A servo's middle housing, in mm: x from its centre toward the output, z up from the floor.

- It fills z 4.2 to 23.0 between cover and top case, 40.2 × 20.4. Four 2.0 screws pass at x ±17.8, y ±7.9.
- Below: a 17.0 motor at x −9.8, face at z 20.2, with a 5.0 pilot, a 1.6 hole at y 5.5 and a 3.8 pinion to z 24.4; a 13.0 potentiometer, 5.0 deep, at x 10.2, face at z 21.2, with a 5.0 pilot and a 1.2 × 2.0 key at x 15.4, its 3.5 shaft passing up; a board under z 4.2; a grommet, 5.6 × 3.0, in the +x wall.
- Above: fixed 1.5 pins at x −0.8 and −10.0. The first carries a 15.3 gear from z 22.7, the second a bell gear, 7.2 inside, resting at z 28.6. The output's 6.0 bushing turns at x 10.2, z 24.2 to 26.2. Sockets in the top case hold both pins' upper ends from z 35.0, and a second bushing there holds the output's.

The first pin takes 76 N at z 29. Yearly: 100,000.

Gears sit above and the motor and potentiometer below, so I build the part round a deck, 1.2 mm thick, cored from both sides. One moulding then fixes the motor and the foot of every gear's axis; the top case holds the upper ends. Injection-moulded PA6-GF30 is stiff enough for walls that start at about 1.0 mm.

The second pin stands over the motor pinion. A hood covers the pinion, opens toward the first gear and carries the pin in a boss up to z 28.6. The hood is 6.6 mm at its foot, so it clears the bell. Both pin seats are 1.485 mm, a press fit. The first pin's seat is only 1.9 mm deep and couldn't hold 76 N at z 29 alone. With the top case's socket at about z 36, the seat bears 76 × 7 / 14.25 = 37 N of it, or 13 MPa on 1.5 × 1.9 mm, which the nylon carries easily. So the gears mustn't be loaded with the top case off.

The output runs on a hollow boss with a 5.95 mm journal; the potentiometer shaft passes through it. The boss's foot is cut back round the 15.3 mm gear, which would otherwise touch it.

The motor is glued into a pocket with a close pilot hole, and a peg enters its face to stop it turning. The potentiometer has a ring and a screw boss. Two pegs locate the board.

The part in CadQuery (millimetres):

```python
"""Middle case."""

import cadquery as cq
from math import atan, cos, degrees, radians, sin, tan

case_l, case_w, corner_r = 40.2, 20.4, 1.0
lower_seam, upper_seam = 4.2, 23.0
edge_r = 0.3
small_r = 0.5
draft, steep_draft = 0.5, 5
wall = 1.1
lead_in, small_lead_in = 0.3, 0.15
gap, glue_play, pilot_play = 0.1, 0.12, 0.02  # room in loose fits, in glued seats and in locating seats
lip_h, lip_play, lip_taper = 0.8, 0.1, 15  # stepped lips at both seams
cover_lip = 0.4
cover_lip_h = 0.5
band_z, band_step, band_bevel = 21.0, 0.15, 0.5
bay_l, bay_w = 37.6, 17.7  # the room inside, at the lower seam
deck_under, deck_top, deck_lip, deck_rib = 21.2, 22.4, 0.8, 1.0
pocket_z, pocket_end_x, motor_pad_w, motor_pad_d = 13.0, -4.0, 3.0, 8.0  # the motor's pocket and its seat
board_peg_x, board_peg_y, board_peg_d = 0.0, 8.15, 1.0  # two pegs that locate the board
board_ribs, board_rib_t = ((board_peg_x, 1.5), (13.0, 1.1)), 1.4  # each pair's x and how far it stands out
socket_boss_d = 4.0
screw_x, screw_y = 17.8, 7.9
screw_clear = 2.2
screw_pilot = 1.7
screw_boss_r = 2.0
pot_screw_l = 5.0
pot_screw_off = 8.4
pot_screw_angle = 206
pot_clamp, tip_room = 0.05, 0.6  # the potentiometer stands proud of its screw's boss; room under the screw's tip
stages = [
    (0.3, 10, 50, 9.0, 0.5, 3.8, 15.3, 0.09),  # motor to gear 1
    (0.4, 9, 36, 9.2, 0.55, 4.65, 15.3, 0.08),  # gear 1 to gear 2
    (0.5, 9, 27, 9.2, 0.45, 5.8, 14.5, 0.06),  # gear 2 to gear 3
    (0.5, 10, 34, 11.0, 0.25, 6.25, 17.6, 0.05),  # gear 3 to output
]
output_x = 10.2
centre_x = output_x - stages[3][3]
end_x = centre_x - stages[2][3]
motor_x = centre_x - stages[0][3]
pin_d = 1.5
pin_press = 0.015
centre_pin_z = 20.8
end_pin_z = 26.6
pin_boss_d = 3.4
gear1_z = 22.7
hood_d, hood_z, hood_room_d, hood_room_z, hood_boss_z = 6.6, 25.9, 4.3, 24.9, 28.6
gear1_room_d = stages[0][6] + 4 * gap
journal_d = 5.95
output_z = 24.2
deck_boss_d, deck_boss_z = 7.0, 26.5
motor_d = 17.0
motor_l = 16.0
motor_boss_d = 5.0
motor_boss_h = 1.2
motor_hole_off = 5.5
peg_d = 1.4
peg_h = 1.0
motor_face_z = lower_seam + motor_l
pot_d, pot_h, pot_bush_d, pot_bush_h, pot_ring_h = 13.0, 5.0, 5.0, 0.8, 2.5
pot_shaft_d = 3.5
pot_key_off = 5.2
pot_key_l = 1.2
pot_key_w = 2.0
board_t = 1.0
notch_w, notch_h = 5.6, 3.0
relief_rim = 0.8
screw_places = [(sx * screw_x, sy * screw_y) for sx in (-1, 1) for sy in (-1, 1)]
pot_screw_place = (output_x + pot_screw_off * cos(radians(pot_screw_angle)), pot_screw_off * sin(radians(pot_screw_angle)))
board_pegs = [(board_peg_x, side * board_peg_y) for side in (-1, 1)]
wall_in_x = bay_l / 2


def block(length, width, radius, z0, z1, at=(0, 0), taper=draft):
    """A rounded block that has its size at z0 and narrows toward z1."""
    inset = abs(z1 - z0) * tan(radians(taper))
    start = cq.Sketch().rect(length, width).vertices().fillet(radius)
    end = cq.Sketch().rect(length - 2 * inset, width - 2 * inset).vertices().fillet(radius - inset)
    return (
        cq.Workplane("XY", origin=(*at, z0))
        .placeSketch(start, end.moved(cq.Location((0, 0, z1 - z0))))
        .loft(ruled=True)
    )


def post(d, z0, z1, at=(0, 0), taper=draft, mouth=0.0, tip=0.0):
    """A round boss or bore, d across at z0 and narrowing toward z1; mouth flares it at z0, tip chamfers it at z1."""
    way, r0 = (1 if z1 > z0 else -1), d / 2
    r1 = r0 - abs(z1 - z0) * tan(radians(taper))
    start = [(r0 + mouth, z0), (r0, z0 + way * mouth)] if mouth else [(r0, z0)]
    end = [(r1, z1 - way * tip), (r1 - tip, z1)] if tip else [(r1, z1)]
    return (
        cq.Workplane("YZ", origin=(*at, 0))
        .polyline([(0, z0), *start, *end, (0, z1)])
        .close()
        .revolve(360, (0, 0, 0), (0, 1, 0))
    )


def bore(d, z0, z1, at=(0, 0), taper=0.0, mouth=0.0):
    return post(d, z0, z1, at, taper, mouth)


def corner_blocks(x, y, radius, z0, z1, taper=draft):
    """Four blocks that reach in from the corners of the case as far as x and y."""
    size = 8
    corner = block(size, size, radius, z0, z1, (x + size / 2, y + size / 2), taper)
    return corner.mirror("YZ", union=True).mirror("XZ", union=True)


def screw_bosses(z0, z1, more=0.0, taper=draft):
    """Keeps the corners round the case screws out of a room."""
    r = screw_boss_r + more
    return corner_blocks(screw_x - r, screw_y - r, r, z0, z1, taper)


def motor_bay():
    """The room under the deck, less the motor's pocket, the potentiometer's ring, the bosses and the ribs."""
    pocket_d = motor_d + glue_play + 2 * (motor_face_z - pocket_z) * tan(radians(draft))
    pot_room = pot_d + 2 * gap
    room = (
        block(bay_l, bay_w, small_r, lower_seam, deck_under)
        .cut(block(case_l, case_l, small_r, deck_under, pocket_z, (pocket_end_x - case_l / 2, 0)))
        .cut(post(pocket_d + 2 * wall, deck_under, pocket_z, (motor_x, 0)))
        .union(post(pocket_d, pocket_z, deck_under, (motor_x, 0), mouth=gap / 2))
        .cut(post(motor_pad_d, deck_under, motor_face_z, (motor_x, 0), steep_draft))
    )
    for size in ((pocket_d + wall, motor_pad_w), (motor_pad_w, pocket_d + wall)):
        room = room.cut(block(*size, edge_r, deck_under, motor_face_z, (motor_x, 0), steep_draft))
    room = (
        room.cut(post(socket_boss_d, deck_under, motor_face_z, (centre_x, 0), steep_draft))
        .cut(post(peg_d, motor_face_z, motor_face_z - peg_h, (motor_x, motor_hole_off), taper=0, tip=lead_in))
        .cut(screw_bosses(deck_under, lower_seam, more=gap))
        .cut(post(pot_room + 2 * deck_rib, deck_under, deck_under - pot_ring_h, (output_x, 0), taper=1))
        .cut(post(2 * (screw_boss_r + 2 * gap), deck_under, deck_under - pot_h + pot_clamp, pot_screw_place))
        .union(post(pot_room, deck_under - pot_h, deck_under, (output_x, 0)))
    )
    for x, out in board_ribs:
        for side in (-1, 1):
            room = room.cut(block(board_rib_t, 2 * out, edge_r, deck_under, lower_seam, (x, side * bay_w / 2)))
    return room


def deck_lips():
    """The lip that locates the top case, open at the corner bosses."""
    length, width = case_l - 2 * (wall + lip_play), case_w - 2 * (wall + lip_play)
    return (
        block(length, width, small_r, upper_seam, upper_seam + lip_h, taper=lip_taper)
        .cut(block(length - 2 * deck_lip, width - 2 * deck_lip, small_r, upper_seam, upper_seam + lip_h, taper=0))
        .cut(screw_bosses(upper_seam, upper_seam + lip_h, more=gap, taper=0))
    )


def deck_recess():
    """The sunk deck on which the gears lie, less the corner bosses."""
    rim = wall + lip_play + deck_lip
    return block(case_l - 2 * rim, case_w - 2 * rim, small_r, deck_top, upper_seam, taper=0).cut(
        screw_bosses(deck_top, upper_seam, more=gap, taper=0)
    )


def pinion_hood():
    """The hood over the motor pinion: it carries the end pin, and is open toward gear 1."""
    return (
        post(hood_d, deck_top, hood_z, (end_x, 0), taper=2, tip=lead_in)
        .union(post(pin_boss_d, hood_z, hood_boss_z, (end_x, 0), taper=1))
        .cut(bore(gear1_room_d, hood_boss_z, deck_top, (centre_x, 0), draft))
    )


def output_boss():
    """The boss on which the output gear runs: its shoulder carries the lower bushing, and is cut back round gear 1."""
    return (
        post(deck_boss_d, deck_top, output_z, (output_x, 0), taper=1)
        .cut(bore(gear1_room_d, output_z, deck_top, (centre_x, 0), draft))
        .union(post(journal_d, output_z, deck_boss_z, (output_x, 0), taper=0, tip=lead_in))
    )


def seam_lip(play):
    """The cover's lip between the corner bosses; with play, the rebate that takes it."""
    top, ends = lower_seam + cover_lip_h + play, 2 * (gap - play)
    lip = (
        block(bay_l + 2 * (cover_lip + play), bay_w + 2 * (cover_lip + play), small_r, lower_seam, top, taper=steep_draft)
        .cut(block(bay_l - 4 * play, bay_w - 4 * play, small_r, lower_seam, top, taper=0))
        .cut(screw_bosses(lower_seam, top, more=ends, taper=0))
    )
    for x, _ in board_ribs:
        lip = lip.cut(block(board_rib_t + 2 * ends, 2 * case_w, gap, lower_seam, top, (x, 0), taper=0))
    return lip.cut(
        block(2 * wall + 2 * cover_lip, notch_w + 2 * (relief_rim + ends), gap, lower_seam, top, (wall_in_x, 0), taper=0)
    )


room, lips, recess, hood, boss, rebate = motor_bay(), deck_lips(), deck_recess(), pinion_hood(), output_boss(), seam_lip(lip_play)
hole_mouth = screw_clear + 2 * (upper_seam - pocket_z) * tan(radians(draft))

# Walls and the band under the upper seam
middle = (
    block(case_l, case_w, corner_r, band_z, upper_seam)
    .faces(">Z")
    .edges()
    .fillet(small_lead_in)
    .union(block(case_l, case_w, corner_r, band_z, band_z - band_bevel, taper=degrees(atan(band_step / band_bevel))))
    .union(block(case_l - 2 * band_step, case_w - 2 * band_step, corner_r - band_step, band_z - band_bevel, lower_seam))
)

# Gear deck: lip, hood, thrust pad of gear 1, and the ribbed boss on which the output gear runs
middle = (
    middle.cut(recess)
    .union(lips)
    .union(hood)
    .union(post(socket_boss_d, deck_top, gear1_z, (centre_x, 0), steep_draft))
    .union(block(deck_rib, case_w - 2 * wall, edge_r, deck_top, upper_seam, (output_x, 0), steep_draft))
    .union(boss)
)

# Under the deck: seats of the motor and the potentiometer
middle = (
    middle.cut(room)
    .cut(bore(motor_boss_d + pilot_play, motor_face_z, motor_face_z + motor_boss_h + gap, (motor_x, 0), mouth=lead_in))
    .cut(bore(hood_room_d, motor_face_z, hood_room_z, (motor_x, 0), draft))
    .cut(bore(pot_bush_d + pilot_play, deck_under, deck_under + pot_bush_h + gap, (output_x, 0), mouth=small_lead_in))
    .cut(bore(pot_shaft_d + 4 * gap, deck_under, deck_boss_z, (output_x, 0), draft))
    .cut(block(pot_key_l + 4 * gap, pot_key_w + pilot_play, gap, deck_under, deck_top, (output_x + pot_key_off, 0), taper=0))
    .cut(bore(screw_pilot, deck_under - pot_h + pot_clamp, deck_under - pot_h + pot_screw_l + tip_room, pot_screw_place, mouth=small_lead_in))
)

# Press seats of the gear pins, and the pegs that locate the board
middle = middle.cut(bore(pin_d - pin_press, gear1_z, centre_pin_z, (centre_x, 0), mouth=small_lead_in))
middle = middle.cut(bore(pin_d - pin_press, hood_boss_z, end_pin_z, (end_x, 0), mouth=small_lead_in))
for place in board_pegs:
    middle = middle.union(post(board_peg_d, lower_seam, lower_seam - board_t - lead_in, place, taper=0, tip=lead_in))

# Holes for the case screws, cored from both ends; rebate for the cover's lip; notch for the strain relief
for place in screw_places:
    middle = middle.cut(bore(hole_mouth, lower_seam, pocket_z, place, draft))
    middle = middle.cut(bore(hole_mouth, upper_seam, pocket_z, place, draft))
middle = middle.cut(rebate)
middle = middle.cut(block(4 * wall, notch_w, gap, lower_seam, lower_seam + notch_h, (wall_in_x, 0), taper=0))

result = middle
```
